Quarter-turn latches hold a bandsaw's doors shut. The tongue is the piece on the inner end of the latch's spindle that swings behind the door frame.

Requirements, measured from the spindle's axis:

- The spindle ends in a 7 mm square, 2.84 mm long, with an M5 screw in its end.
- The frame's edge lies 25 mm away on one door and 28.5 mm on the other. The nearest wall beyond it is 47 mm away.
- The frame's catch is only 20 mm tall in places.
- Some latches close clockwise and others anticlockwise, a quarter turn each. One piece must serve both.
- It must pull a door that stands slightly open up to its frame.
- Damp air, and the motor's vibration.
- Three to a machine, 3,600 a year.

A flat tongue of 3.04 mm mild steel does the job, laser cut with its square hole, then ground and zinc plated. The plate is 0.2 mm thicker than the spindle's square is long, so the M5 screw clamps the tongue and not the spindle's end.

It reaches 36 mm from the axis. That overlaps the farther frame edge by 7.5 mm and stays 11 mm short of the wall. At 16 mm wide it fits behind the 20 mm catch.

Both long edges and the whole tip carry a ground ramp, 1 mm high at 20 degrees, on the side that meets the frame. Whichever way the latch turns, a ramp leads. It draws either door in by up to 1 mm. The nearer frame edge meets a long edge of the tongue. At the farther edge the catch is 60 mm tall, and the tongue meets it with the rounded corner of its tip. Ramps along the long edges alone would have only 0.4 mm of their height left there, and if that door stood further open, the tongue would butt against the catch's edge and not close. So the ramp runs right round the tip, corners and end alike. That still leaves 4.8 mm of flat face behind the farther edge. The ramps start 16 mm out, before the nearer frame edge. The square hole is 7.2 mm, loose enough to drop on.

CAD program (OpenSCAD, mm):

```openscad
// Latch tongue. A ramp along both edges and round the tip draws the door shut.

$fn = 96;

PLATE = 3.04;
LATCH_SQUARE = 7;

TONGUE_L = 36;
TONGUE_W = 16;
TIP_R = 6;
RAMP_X = 16;
RAMP_H = 1;
RAMP = 20;

TAIL_L = 9;
TAIL_R = 7;

eps = 0.01;

run = RAMP_H / tan(RAMP);
x0 = TONGUE_L - TIP_R;  // the centre of a tip corner
y0 = TONGUE_W / 2 - TIP_R;

module tongue_blank() {
    s = LATCH_SQUARE / 2 + 0.1;
    linear_extrude(PLATE)
        difference() {
            hull()
                for (s = [-1, 1]) {
                    translate([TAIL_R - TAIL_L, s * (TONGUE_W / 2 - TAIL_R)])
                        circle(TAIL_R);
                    translate([x0, s * y0])
                        circle(TIP_R);
                }
            square(2 * s, center = true);
        }
}

// Widens upwards at the ramp angle, to TIP_R at RAMP_H
module ramp_cone() {
    over = 2 * eps;
    translate([0, 0, -over])
        cylinder(
            h = RAMP_H + 2 * over,
            r1 = TIP_R - run - over / tan(RAMP),
            r2 = TIP_R + over / tan(RAMP)
        );
}

module ramp() {
    difference() {
        translate([RAMP_X, -TONGUE_W / 2 - 1, -eps])
            cube([TONGUE_L - RAMP_X + 1, TONGUE_W + 2, RAMP_H + 2 * eps]);
        hull()
            for (s = [-1, 1]) {
                translate([RAMP_X, s * y0, 0])
                    ramp_cone();
                translate([x0, s * y0, 0])  // the farther catch meets the tongue here
                    ramp_cone();
            }
    }
}

difference() {
    tongue_blank();
    ramp();
}
```
